A tub hangs through the top of a delivery robot, and spilt drinks run over the surface round it. Close the gap under the tub's flange.
- Opening in the top: 333 × 285 mm, corner radius about 80, sides slightly crowned (radius about 700).
- Tub flange above it: 344 × 296 mm, same shape, 1.4 mm clear of the surface.
- The tub stands on its own floor, on a shim picked to set that 1.4 mm, and four M4 screws through the floor hold it down. The seal mustn't lift it or carry it.
- At the rear, two notches 20 mm wide, 53 mm each side of the middle, run back from the opening. Hinge arms move in them, 153 mm behind the opening's centre. A rubber kerb, 5 mm high, runs round both notches on the surface and ends against the seal's outer edge, so that a spill runs past them.
- Both faces are painted or bare ABS, formed from sheet, so expect the gap to vary.
- Washed with a damp cloth. One per robot, 300 robots a year.

The gap is small, uneven and must take no load, which calls for something very soft. I choose closed-cell EPDM sponge: it doesn't soak up a drink, and 2 mm of it squeezed to 1.4 mm follows the unevenness of formed sheet. Its push isn't small, though: even a soft grade takes 14 to 35 kPa at 25% squeeze, so the 5 mm that lie under the flange, 1.1 m round, push up with at least 80 to 190 N. The empty tub weighs about 11 N, so it is the four screws in its floor that keep the seal from lifting it. Order a grade at the soft end of that range, and pick the shim with the seal in place and the screws tight.

The ring is 6 mm wide. Its inner edge, 334 × 286 mm, stays half a millimetre back from the opening, so it doesn't hang into it. Its outer edge, 346 × 298 mm, shows 1 mm beyond the flange, so a spill meets sponge before it meets the gap.

It is one closed ring without a joint, since a joint is where it would leak. It bridges the two notches and ends 149 mm behind the centre, about 4 mm short of the hinge arms. Nothing backs the sponge over a notch, so it can't be trusted to seal there; the kerb keeps the spill away. Die cutting gives this shape in one stroke from flat sheet, and the ring is bonded to the top before the tub goes in.

The model, in CadQuery:

```python
"""Bin seal, lying on the robot's top. The rear is at +y, and the opening's centre at y = -27.6."""

import math
import cadquery as cq


def tan(angle):
    return math.tan(math.radians(angle))


TOP_SLOPE = 4
RECESS = 8
BIN_PLAN = (322, 274, 75, 700)
BIN_Y = -27
BIN_FLANGE = 11
SEAL_T, SEAL_W = 2, 6  # soft closed-cell EPDM sponge under the flange, squeezed to 1.4


def corner_centre(plan):
    """The centre of a plan's rear right corner."""
    width, length, corner, crown = plan
    a, b = width / 2 - crown, length / 2 - crown
    apart = math.hypot(a, b)
    reach = math.sqrt((crown - corner) ** 2 - apart**2 / 4)
    return cq.Vector(a / 2 - b / apart * reach, b / 2 - a / apart * reach)


SEAL_Y = BIN_Y - RECESS * tan(TOP_SLOPE)


def crowned(plan, inset=0.0, y=0.0):
    """A plan of four crowned sides and four round corners, drawn in by inset."""
    width, length, corner, crown = plan
    a, b, centre = width / 2 - crown, length / 2 - crown, corner_centre(plan)
    p, q = (centre + (centre - c).normalized() * (corner - inset) for c in (cq.Vector(a, 0), cq.Vector(0, b)))
    m = centre + ((p + q) * 0.5 - centre).normalized() * (corner - inset)
    side, end = cq.Vector(width / 2 - inset, 0), cq.Vector(0, length / 2 - inset)
    at = lambda v, sx, sy: (sx * v.x, sy * v.y + y)
    return (
        cq.Workplane("XY")
        .moveTo(*at(p, 1, -1))
        .threePointArc(at(side, 1, 1), at(p, 1, 1))
        .threePointArc(at(m, 1, 1), at(q, 1, 1))
        .threePointArc(at(end, 1, 1), at(q, -1, 1))
        .threePointArc(at(m, -1, 1), at(p, -1, 1))
        .threePointArc(at(side, -1, 1), at(p, -1, -1))
        .threePointArc(at(m, -1, -1), at(q, -1, -1))
        .threePointArc(at(end, 1, -1), at(q, 1, -1))
        .threePointArc(at(m, 1, -1), at(p, 1, -1))
        .close()
    )


def seal_outline(inset=0.0):
    return crowned(BIN_PLAN, inset - BIN_FLANGE - 1, SEAL_Y)


result = seal_outline().extrude(SEAL_T).cut(seal_outline(SEAL_W).extrude(SEAL_T))
```
